- A robot's charging contact: dock springs slide onto it and pass 5 A at 29.2 V. Two per robot, so 600 a year.
- The dock needs a flat face within an outline of 85 x 12 mm.
- Datum: the middle of the strip's back, on the floor of its pocket.
- Pocket: insulating plastic, 85.2 x 12.2 mm with round ends. Its floor lies 7 mm inside the robot's outer face, and the contact face must stand 3 mm outside that.
- Two M3 screws come from behind, 28 mm either side of the datum, and reach 5 mm past the pocket's floor.
- A cable's ring terminal is fixed to the back, 12 mm to one side, by an M3 screw that reaches 5.2 mm in.
- Push from the dock: up to 100 N. Indoor air, wet mopping.

The face has to conduct, resist corrosion and stay smooth under sliding springs. Free-cutting brass does this without plating, and it mills and taps cleanly from flat bar.

The pocket's floor is 7 mm inside and the face 3 mm outside, so the strip is 10 mm thick. This depth lets all three screws enter from behind, and the contact face has no holes for a spring to catch on. The threads are 7 mm deep and the drilled holes 8 mm, so screws reaching 5.2 mm don't bottom. The point of a 118° drill goes 0.75 mm deeper, which leaves 1.25 mm of brass closed over the holes.

The outline is 85 x 12 mm with round ends, which drops into the pocket with 0.1 mm of play all round. A 1 mm chamfer runs round the face, so the dock's springs ride up onto it when the robot arrives slightly off line.

The model, in build123d:

```python
"""Charging strip."""

from build123d import *

STRIP = (85, 12)
STRIP_T = 10
STRIP_SCREWS = 56
STRIP_THREAD = 7
STRIP_CHAMFER = 1
TERMINAL_X = 12


def holes(points, d, plane=Plane.XY):
    with BuildSketch(plane) as circles:
        with Locations(*points):
            Circle(d / 2)
    return circles.sketch


STRIP_HOLES = [(x, 0) for x in (-STRIP_SCREWS / 2, TERMINAL_X, STRIP_SCREWS / 2)]

with BuildPart() as strip:
    with BuildSketch():
        SlotOverall(*STRIP)
    extrude(amount=STRIP_T)
    chamfer(strip.edges().group_by(Axis.Z)[-1], STRIP_CHAMFER)
    for d, depth in ((3, STRIP_THREAD), (2.5, STRIP_THREAD + 1)):
        extrude(holes(STRIP_HOLES, d), depth, mode=Mode.SUBTRACT)

result = strip.part
```
